This part ties together the steering frame of a web guide, 400 a year. From its centre, x across the rollers and y along them, two side plates stand at y ±102, each with M4 screws at x −60, 0 and 60 and 4 mm dowels at ±30; beneath, a drive disc at x −30 has a 36 mm pilot, four M5 threads at 45° on a 48 mm circle and a dowel at x −54; two eye blocks, 38 × 14 mm, sit at (41.4, ±71), turned 32° in mirror image, their tops 2 mm above the disc's seat and with M5 threads ±13.5 mm along them; clamp screws below are reached at (31.4, −32.4) and (11, 45.1); and on top an earth strap, which takes the web's static off the frame, is held by an M3 screw at (58, 46). At worst one side plate presses down with 0.36 kN, the eye block on the far side pulls down with 0.3 kN, and the disc pushes up in the middle.

A flat plate, 140 × 204 × 8 mm, joins everything at one level. The thickness comes from the edges: M4 threads and dowels for the side plates go in there and keep 2 mm of metal on each face.

Bending is worst across the middle: 360 × 102 = 37 N m. Less the disc's hole, a dowel hole and a pocket, 60 mm of full thickness remains, so the stress is about 57 MPa even without the disc's help. 6061-T6 has plenty in hand.

Three pockets, 6 mm deep, save 0.15 kg. They leave ribs from disc to eyes, and a 2 mm skin that keeps fingers out. The eye blocks sit in slanted seats 2 mm deep, which hold their angle. Two 8 mm holes let the driver through.

The blank is laser cut; seats and pockets are milled in one set-up.

CAD program (FreeCAD, mm):

```python
"""Cross plate."""

import FreeCAD as App
import Part
from FreeCAD import Vector
from math import cos, radians, sin

PITCH = {2.5: 0.45, 3: 0.5, 4: 0.7, 5: 0.8, 8: 1.25}
CLEAR = {3: 3.4, 4: 4.5, 5: 5.5, 8: 8.4}
RUN_OUT = 2  # pitches of drilled hole under a thread
LEAD_IN = 0.5
DOWEL_TIGHT = 3.97
DOWEL_EASY = 4.03
DOWEL_DRILL = 3.8
DOWEL_DEPTH = 7
SEAT_PLAY = 0.1
SEAT_R = 3.5
ROLLER_X = 125
ROLLER_D = 60
FRAME_HALF = 102  # inner faces of the side plates
POCKET_R = 8
CROSS_W = 140
CROSS_T = 8
CROSS_POCKET_DEPTH = 6
CROSS_SCREWS, CROSS_DOWELS, CROSS_THREAD = (-60, 0, 60), (-30, 30), 12
CROSS_POCKETS = [(-31, -62, 62, 48), (-31, 62, 62, 48), (42, 0, 40, 80)]  # x, y, width, length
ACCESS_D, FRAME_BOND = 8, (58, 46)  # holes over the rods' clamp screws, and the earth strap's screw
PIVOT_X = ROLLER_X + ROLLER_D / 2
EYE_RADIUS, ROD_ANGLE = 134, 32
EYE_X, EYE_Y = PIVOT_X - EYE_RADIUS * cos(radians(ROD_ANGLE)), EYE_RADIUS * sin(radians(ROD_ANGLE))
BLOCK_T, SUPPORT_BACK = 14, 38  # the support stands this far along the rod from the eye
CLAMP_X = 12
EYE_W = 38
EYE_SCREW_X = 13.5
EYE_SEAT = 2
POST_X = -30
DISC_PILOT_D = 36
DISC_PCD = 48
DISC_DOWEL_X = -DISC_PCD / 2  # clocks the disc's slot
UP, DOWN = Vector(0, 0, 1), Vector(0, 0, -1)


# The hole functions return lists of cutters, for a hole at a point of a face that looks this way.
def drilled(d, depth, point, way):
    return [Part.makeCylinder(d / 2, depth, point, -way)]


def tapped(d, depth, point, way):
    return drilled(d, depth, point, way) + drilled(d - PITCH[d], depth + RUN_OUT * PITCH[d], point, way)


def led_in(d, depth, point, way, lead=LEAD_IN):
    return drilled(d, depth, point, way) + [Part.makeCone(d / 2 + lead, d / 2, lead, point, -way)]


def dowel_seat(point, way):
    bottom = point - way * (DOWEL_DEPTH + LEAD_IN)
    return (
        led_in(DOWEL_TIGHT, DOWEL_DEPTH, point, way)
        + drilled(DOWEL_DRILL, DOWEL_DEPTH + LEAD_IN, point, way)
        + [Part.makeCone(DOWEL_DRILL / 2, 0, 0.3 * DOWEL_DRILL, bottom, -way)]
    )


def rounded_block(x, y, w, h, r, depth, angle=0):
    """A block on the XY plane, centred on x, y, with rounded upright edges."""
    block = Part.makeBox(w, h, depth, Vector(-w / 2, -h / 2, 0))
    block = block.makeFillet(r, [e for e in block.Edges if e.BoundBox.ZLength > depth / 2])
    block.Placement = App.Placement(Vector(x, y, 0), App.Rotation(Vector(0, 0, 1), angle))
    return block


def bolt_circle(pcd):
    return [(pcd / 2 * cos(radians(a)), pcd / 2 * sin(radians(a))) for a in (45, 135, 225, 315)]


def along_rod(side, out=0.0, across=0.0):
    """A point of the plan, measured from the front (side -1) or rear (side 1) eye."""
    s, c = sin(radians(ROD_ANGLE)), cos(radians(ROD_ANGLE))
    return EYE_X + out * s + across * c, side * (EYE_Y + out * c - across * s)


CLAMP_SCREWS = [along_rod(side, -SUPPORT_BACK, -side * CLAMP_X) for side in (-1, 1)]
EYE_SCREWS = [along_rod(side, 0, u * EYE_SCREW_X) for side in (-1, 1) for u in (-1, 1)]
DISC_SCREWS = [(POST_X + x, y) for x, y in bolt_circle(DISC_PCD)]

plate = Part.makeBox(CROSS_W, 2 * FRAME_HALF, CROSS_T, Vector(-CROSS_W / 2, -FRAME_HALF, 0))
cutters = []
# these leave ribs from the disc to both eyes, and a skin that keeps fingers out
for x, y, w, h in CROSS_POCKETS:
    cutters.append(rounded_block(x, y, w, h, POCKET_R, CROSS_POCKET_DEPTH))
# seats of the eye blocks
for side in (-1, 1):
    x, y = along_rod(side)
    cutters.append(
        rounded_block(x, y, EYE_W + 2 * SEAT_R, BLOCK_T + SEAT_PLAY, SEAT_R, EYE_SEAT, -side * ROD_ANGLE)
    )
cutters += led_in(DISC_PILOT_D, CROSS_T, Vector(POST_X, 0, 0), DOWN)
cutters += led_in(DOWEL_EASY, CROSS_T, Vector(POST_X + DISC_DOWEL_X, 0, 0), DOWN)
for d, points in ((CLEAR[5], EYE_SCREWS + DISC_SCREWS), (ACCESS_D, CLAMP_SCREWS), (3, [FRAME_BOND])):
    for x, y in points:
        cutters += drilled(d, CROSS_T, Vector(x, y, CROSS_T), UP)
for side in (-1, 1):
    way = Vector(0, side, 0)
    for x in CROSS_SCREWS:
        cutters += tapped(4, CROSS_THREAD, Vector(x, side * FRAME_HALF, CROSS_T / 2), way)
    for x in CROSS_DOWELS:
        cutters += dowel_seat(Vector(x, side * FRAME_HALF, CROSS_T / 2), way)

for cutter in cutters:
    plate = plate.cut(cutter)

result = plate.removeSplitter()
Part.show(result)
```
